Design the lid for a pump motor's terminal box, live at up to 460 V inside. The box's rim is the datum: 111 mm square with 8.5 mm corner radii, 4 mm wide along the sides. Four M5 threads, 12 mm deep, lie in its corners on a 94 mm square. On the rim goes a rubber gasket, 6 mm wide along the sides and 1.55 mm thick when pressed. In the corners it widens inward round the screws, which pass through 5.2 mm holes in it; its window has 22.5 mm corner radii.

The tips of the terminal studs end 9 mm below the rim. The installer's stiff supply wires arrive there and have to bend over the studs, so they need some room in the lid as well. Nothing limits the lid outward.

The box is on the side of the motor, where it gets hosed and splashed with coolant; IP55 applies. An electrician opens it with a hex key. Plan on 3,000 a year.

The wires need depth and the gasket needs an even, stiff rim, so the lid is a shallow hood, die-cast in A380 with 2.5 mm walls. It is 13 mm high and slopes in to a flat of about 72 mm. That leaves about 20 mm between stud tips and lid, where a flat plate would leave 10.5 mm.

The rim is 4.5 mm wide along the sides and presses on the gasket above the box's own rim.

The screws come through the sloping part, where a head would have no flat seat. Each gets a round tower, 15 mm across and 15 mm high, with a seat 9 mm above the joint. An M5 × 20 socket screw then reaches 20 − 9 − 1.55 = 9.45 mm into the box, nearly two diameters of thread in aluminium. Its 5 mm head ends 1 mm below the tower's top.

Holes and head recesses widen outward, so pins in the die form them and nothing has to be drilled.

The model, in build123d:

```python
"""Box lid. z = 0 is its joint face on the pressed gasket, 1.55 mm above the box's rim; +z points away from the box."""

from build123d import *

UP = (Align.CENTER, Align.CENTER, Align.MIN)
BOX_W = 111
BOX_SCREWS = 94
LID_SIDE, LID_H, LID_FLAT, LID_WALL, TOWER_D, TOWER_H, TOWER_SEAT = 6, 13, 72, 2.5, 15, 15, 9


def corners(w, h):
    return [(i * w / 2, j * h / 2) for i, j in ((1, 1), (-1, 1), (-1, -1), (1, -1))]


def outline(points):
    """A face through corners (u, v), or (u, v, radius) where the corner is rounded."""
    with BuildSketch() as face:
        Polygon(*[p[:2] for p in points], align=None)
        for u, v, *radius in points:
            if radius:
                fillet(face.vertices().sort_by_distance((u, v, 0))[0], radius[0])
    return face.sketch


def revolved(points):
    """A ring or disc about z, from its section (r, z)."""
    with BuildPart() as ring:
        with BuildSketch(Plane.XZ):
            add(outline(points))
        revolve(axis=Axis.Z)
    return ring.part


LID_HOLES = corners(BOX_SCREWS, BOX_SCREWS)


def lid_form(inset):
    with BuildPart() as form:
        for z, width, radius in ((0, BOX_W, 8.5), (LID_SIDE - 0.7 * inset, BOX_W - 0.8, 8.1), (LID_H - inset, LID_FLAT + 1.6 * inset, 4 + inset)):
            with BuildSketch(Plane.XY.offset(z)):
                RectangleRounded(width - 2 * inset, width - 2 * inset, radius - inset)
        loft(ruled=True)
    return form.part


def lid_room():
    with BuildPart() as room:
        with BuildSketch():  # inside the rim that presses the gasket
            RectangleRounded(BOX_W - 9, BOX_W - 9, 22)
        extrude(amount=LID_H, taper=5)
        add(lid_form(LID_WALL), mode=Mode.INTERSECT)
        with Locations(*LID_HOLES):
            Cone(TOWER_D / 2 + 0.1, TOWER_D / 2 + 1, LID_H, align=UP, mode=Mode.SUBTRACT)
    return room.part


with BuildPart() as lid:
    add(lid_form(0))
    add(lid_room(), mode=Mode.SUBTRACT)
    with Locations(*LID_HOLES):
        add(revolved([(0, 0), (TOWER_D / 2, 0), (TOWER_D / 2 - 0.4, TOWER_H, 1), (0, TOWER_H)]))
        add(revolved([(0, 0), (2.75, 0), (3.1, TOWER_SEAT), (4.7, TOWER_SEAT), (5, TOWER_H), (0, TOWER_H)]), mode=Mode.SUBTRACT)

result = lid.part
```
